Under a roller conveyor for 50 kg sacks, a worm gearmotor drives the last roller by a vertical chain. It needs something to stand on.

Datum: the gearmotor's output shaft; x along it toward the sprocket, y toward the conveyor's cross tube, z up.
- The motor's foot is 50 mm below the shaft, with four M8 threads at x = ±27, y = ±35. Two 2 mm shims lie under it; taking one out tightens the chain.
- The cross tube is 70 x 70 mm with a 3 mm wall. Its flat side is at y = 62, from z = -101 to -31.
- A leg of the conveyor begins at x = 52.
- The chain pulls up at x = 96, y = -25 with 1,260 N in steady running and 2,450 N at a hard start. The motor weighs 9 kg.
- The conveyor's earth lead needs an M6 screw close by.
- 120 a year.

The shelf is a plain plate, butted against the cross tube and welded: 115 x 117 mm of 12 mm S235, laser-cut. The tube needs a thicker wall to hold it. Its top lies 54 mm below the shaft, which leaves room for foot and shims, and its edge meets the flat of the tube.

The chain's pull bends it at the weld, on a lever of 87 mm. Steady running gives 1,260 N x 87 mm / 2,760 mm³ = 40 MPa. The chain also pulls 114 mm to one side of the plate's middle, and with that twist the stress is about 60 MPa. A hard start brings it to about 117 MPa, half the yield of 235. In 8 mm plate a hard start would reach about 260 MPa, past the yield.

The tube's 3 mm wall is too weak for the shelf. Half of the chain's moment bends it above the plate and half below, over the weld's 115 mm: 1,260 N x 87 mm / 2 / 172.5 mm³ = 318 MPa in steady running, past the yield. So the cross tube's designer is asked for a 6 mm wall, which brings this to 79 MPa, and to 154 MPa at a hard start. The tube's outside stays 70 x 70 mm, so the shelf meets it at the same place. The shelf must not be welded to a 3 mm wall.

The plate ends at x = 40, 12 mm short of the leg. On the other side it runs out to x = -75, which makes room for the earth screw's M6 thread beside the motor's foot.

The four motor holes are 10 mm for M8, so the sprocket can be lined up. The screws are M8 x 30, with a 1.6 mm washer under each head. They reach 12 mm into the motor's threads with both shims in, and 16 mm with both out. Without washers they would then touch the bottom, at 18 mm. The earth thread is tapped after welding.

CAD program (build123d, mm):

```python
"""Motor shelf. x and y run from the brief's datum; z = 0 is the plate's underside, 66 mm below the shaft."""

from collections import namedtuple
from functools import cache
from build123d import *

Tube = namedtuple("Tube", "w h wall r")
CLEAR = {5: 5.5, 6: 6.6, 8: 9, 10: 11, 12: 13.5, 16: 18}
CONVEYOR_EARTH = (-58, 0)
MAST_Y = 2440
SQUARE_TUBE = Tube(70, 70, 3, 6)  # the brief's cross tube; the shelf needs a wall of 6
ROLLERS = 12
ROLLER_PITCH = 127
ROLLER_Y = [MAST_Y + (k - 2) * ROLLER_PITCH for k in range(ROLLERS)]
LEG_Y = (2320, 3680)
GEARMOTOR_HOLES = [(x, y) for x in (-27, 27) for y in (-35, 35)]
MOTOR_SHELF_W = 110
MOTOR_SHELF_T = 12
CUT = Mode.SUBTRACT


def span(x0, x1, y0, y1, r=0, mode=Mode.ADD):
    """In a sketch: a rectangle between limits."""
    with Locations(((x0 + x1) / 2, (y0 + y1) / 2)):
        if r:
            RectangleRounded(abs(x1 - x0), abs(y1 - y0), r, mode=mode)
        else:
            Rectangle(abs(x1 - x0), abs(y1 - y0), mode=mode)


def bores(d, points):
    """In a sketch: round holes."""
    with Locations(*points):
        Circle(d / 2, mode=CUT)


@cache
def make_motor_shelf():
    with BuildPart() as shelf:
        with BuildSketch():
            span(-MOTOR_SHELF_W / 2 - 20, MOTOR_SHELF_W / 2 - 15, -MOTOR_SHELF_W / 2, LEG_Y[1] - SQUARE_TUBE.w / 2 - ROLLER_Y[-1], 3)
            bores(CLEAR[8] + 1, GEARMOTOR_HOLES)
            bores(6, [CONVEYOR_EARTH])
        extrude(amount=MOTOR_SHELF_T)
    return shelf.part


result = make_motor_shelf()
```
